The roller behind a flail head sets its cutting height and carries it over the ground. We need the hub for its ends: it joins the roller's tube to a bearing.

Datum is the end of the tube, inward positive. The tube is steel, 139.7 outside with a 4 mm wall. The bearing is a 6205 (25 × 52 × 15) with its inner face at 20. Outside it goes a lip seal, 52 across and 7 wide. The stub axle stands still and the roller turns. The head's side plate is 19 outward of the datum.

The roller carries 3.4 kN in all, and over a bump one end takes the lot. It rolls through mud, grit and standing water. Production is 300 hubs a year.

The hub turns while the load keeps its direction, so the bearing's outer ring would creep in a loose seat. The seat is therefore 51.975 mm for a light press fit on the 52 mm ring. It is 24 deep, which takes the 15 mm bearing and the 7 mm seal with a little to spare, and a 44 mm bore behind it leaves a 4 mm shoulder.

It is turned from S355 bar, because it has to weld to the tube. A flange 131.3 across and 12 thick slips into the tube's 131.7 bore with 0.2 a side. It stands 4 out of the tube, which makes a corner for the fillet weld.

That weld is 40 mm from the bearing seat, which keeps most of its heat and shrinkage away; the seat is gauged afterwards. Behind the flange only a 72 mm sleeve runs on round the bearing, to save weight.

The model, in build123d:

```python
"""Height roller hub. z = 0 is its inner end, 28 inward of the tube's end, and z points outward."""

import math
from build123d import *

SLIP = 0.4  # play of a piece that is welded into a cut hole
WHEEL_BEARING = (25, 52, 15)
SEAT_DEPTH = 24
RING_GRIP = 0.025  # the 6205s' outer rings turn with their rollers, and are pressed into N7 seats
HEIGHT_TUBE = (139.7, 4)


def polygon(points, radii):
    """A flat face through the points, each corner rounded by its radius."""
    corners = []
    for k, (p, r) in enumerate(zip(points, radii)):
        u, v = (points[k - 1] - p).normalized(), (points[(k + 1) % len(points)] - p).normalized()
        half = math.radians(u.get_angle(v)) / 2
        corners.append((p + u * r / math.tan(half), p + (u + v).normalized() * (r / math.sin(half) - r), p + v * r / math.tan(half)) if r else (p,))
    edges = []
    for corner, following in zip(corners, corners[1:] + corners[:1]):
        edges += [Edge.make_three_point_arc(*corner)] if len(corner) > 1 else []
        edges.append(Edge.make_line(corner[-1], following[0]))
    return Face(Wire(edges))


def profile(corners):
    """A face from corners (x, y) or (x, y, radius)."""
    face = polygon([Vector(c[0], c[1]) for c in corners], [c[2] if len(c) > 2 else 0 for c in corners])
    return face if face.normal_at().Z > 0 else -face


def outline(*corners, mode=Mode.ADD):
    add(profile(corners), mode=mode)


HEIGHT_HUB_L = 32

r, seat, top = HEIGHT_TUBE[0] / 2 - HEIGHT_TUBE[1] - SLIP / 2, (WHEEL_BEARING[1] - RING_GRIP) / 2, HEIGHT_HUB_L
with BuildPart() as hub:
    with BuildSketch(Plane.XZ):
        outline((22, 0), (35, 0), (36, 1), (36, top - 12), (r - 1, top - 12), (r, top - 11), (r, top - 1), (r - 1, top), (seat + 0.6, top), (seat, top - 1), (seat, top - SEAT_DEPTH), (22, top - SEAT_DEPTH))
    revolve(axis=Axis.Z)

result = hub.part
```
